The front bearing of a motor needs holding in its seat from behind. Its outer ring is 47 mm across and stands 0.2 mm proud of the hub around it, which is 76 mm across. The inner ring is 28.6 mm across at its shoulder and turns at 3,000 rpm, as does a 27 mm shaft collar that passes through your part. Four M4 screws arrive from the front on a 66 mm circle and reach 5 mm past the bearing's rear face. Windings start 10 mm behind that face. When a fitter pushes a pulley onto the shaft, up to 1,000 N comes through the outer ring. It is dry inside, and hot. Yearly need: 1,000.

A flat ring does this, laser cut from 5 mm S355, tapped and zinc plated. Five millimetres gives the M4 screws more than their own diameter of thread, lets them end flush, and keeps 5 mm to the windings.

The 41 mm bore covers 3 mm of the outer ring all round and stays well clear of the inner ring and the collar. The outside is 78 mm, which leaves 4 mm beyond the threads.

The push puts 250 N on each screw, 11 mm outside the middle of the covered ring, and so tries to dish the plate. At a thread its section is 14.5 x 5 mm, and the stress there is about 1,000 x 11 / (2π x 60) = 29 MPa. Tightening the screws dishes it more. At the usual 3 N m for M4 each pulls about 3,750 N, and the same sum would give 440 MPa. But that takes a tilt of 440 x 30 / (210,000 x 2.5) = 0.025, or 0.36 mm at the hub's edge, and the plate lands on the hub after 0.2 mm. This stops it at about 240 MPa, and at about 350 MPa round the bore, where a ring that dishes is stressed most: no margin in a steel that yields at 355. So tighten them to only 1 N m, with thread locker: that is about 1,250 N each and 146 MPa, and the four together still clamp with five times the push. Because the bearing stands proud of the hub, the screws clamp the ring itself and it can't creep or rattle.

The part in CadQuery (millimetres):

```python
"""Bearing retainer."""

import cadquery as cq

RELIEF_D = 41
RETAINER_D = 78
RETAINER_T = 5
RETAINER_CIRCLE = 66

retainer = (
    cq.Workplane("XY")
    .circle(RETAINER_D / 2)
    .circle(RELIEF_D / 2)
    .extrude(RETAINER_T)
    .faces(">Z")
    .workplane(origin=(0, 0, RETAINER_T))
    .polarArray(RETAINER_CIRCLE / 2, 0, 360, 4)
    .hole(4)
)

result = retainer
```
